Design the side wall of a mowing robot's cutter housing. It closes the housing beside the blades, and the whole housing hangs from the body by it.

Positions are y from the cutter shaft and z above ground, with the housing fully raised.

- The body's flat outer wall has fixed M6 clamp bolts at y ±170, z 238.5, with 12 mm washers. The housing must lower by 70 mm and hold at any height.
- End guards, flush with that wall, offer M6 threads at y ±260, z 138 and 168. Their outer faces are at y ±280.
- The housing's roof offers M5 threads at y ±60 and ±220, z 202, and its edge ends at z 212.
- Brackets and bars on the body leave y -299 to 302 free. Nothing may hang below z 110.
- The housing weighs 12 kg. Allow for 5 g jolts.
- Wet grass and grit; 200 a year.

Everything this wall touches lies in one plane, so it can be a flat laser-cut plate with no bend. I use 3.04 mm 5052, unpainted.

The main panel is 564 x 97 mm, from z 115 to 212. It covers the ends of both guards by 2 mm. Two ears, 44 mm wide, rise to z 330.5 and lie against the body wall. Each has a slot 76 mm long and 6.6 mm wide, which gives an M6 bolt exactly 70 mm of travel. About 19 mm of metal remains beside and above the slot.

The height is held by friction. A 5 g jolt asks 12 x 9.81 x 5 / 4 = 147 N of each bolt. With 5 kN of clamp force and a friction of 0.15, each holds 750 N.

The remaining holes are plain clearance holes, 6.6 mm for the guards and 5.5 mm for the roof. The plate is symmetrical, so it serves on either side.

CAD program (OpenSCAD, mm):

```openscad
// Guard cheek.
// Lies flat: its x and y are the robot's y and z. Its slotted ears are clamped to the side plate.

$fn = 96;

T_SHEET = 3.04;
// clearance hole of each thread
CLEAR_M5 = 5.5;
CLEAR_M6 = 6.6;
FLOOR_SCREW_Z = 238.5;
GUARD_Z = 115;
GUARD_Y = 280;
GUARD_SCREW_Y = 260;
GUARD_SCREW_Z = [138, 168];
ROOF_TOP = 212;
ROOF_SCREW_Z = 202;
ROOF_SCREW_Y = [-220, -60, 60, 220];
// the cutter deck slides down the side plates to set the height of cut
CUTTER_DROP = 70;
CLAMP_Y = 170;
EAR_W = 44;
DECK_ROOM = 2;
CLAMP_HOLES = [for (s = [-1, 1]) [s * CLAMP_Y, FLOOR_SCREW_Z]];
GUARD_HOLES = [for (s = [-1, 1], z = GUARD_SCREW_Z) [s * GUARD_SCREW_Y, z]];
ROOF_HOLES = [for (y = ROOF_SCREW_Y) [y, ROOF_SCREW_Z]];

// Rounded rectangle with its low corner at the origin
module rounded_rect(w, h, r) {
    translate([r, r])
        offset(r = r)
            square([w - 2 * r, h - 2 * r]);
}

// Upright slot, centred
module slot(overall, d) {
    hull()
        for (s = [-1, 1])
            translate([0, s * (overall - d) / 2])
                circle(d = d);
}

// Runs from inside the cheek to above the highest clamp screw
module ear() {
    bottom = ROOF_TOP - EAR_W / 2;
    top = FLOOR_SCREW_Z + CUTTER_DROP + EAR_W / 2;
    translate([-EAR_W / 2, bottom])
        rounded_rect(EAR_W, top - bottom, EAR_W / 4);
}

module guard_cheek() {
    linear_extrude(height = T_SHEET)
        difference() {
            union() {
                translate([-(GUARD_Y + DECK_ROOM), GUARD_Z])
                    rounded_rect(2 * (GUARD_Y + DECK_ROOM), ROOF_TOP - GUARD_Z, 3);
                for (p = CLAMP_HOLES)
                    translate([p[0], 0])
                        ear();
            }
            for (p = CLAMP_HOLES)
                translate([p[0], p[1] + CUTTER_DROP / 2])
                    slot(CUTTER_DROP + 6, CLEAR_M6);
            for (p = GUARD_HOLES)
                translate(p)
                    circle(d = CLEAR_M6);
            for (p = ROOF_HOLES)
                translate(p)
                    circle(d = CLEAR_M5);
        }
}

guard_cheek();
```
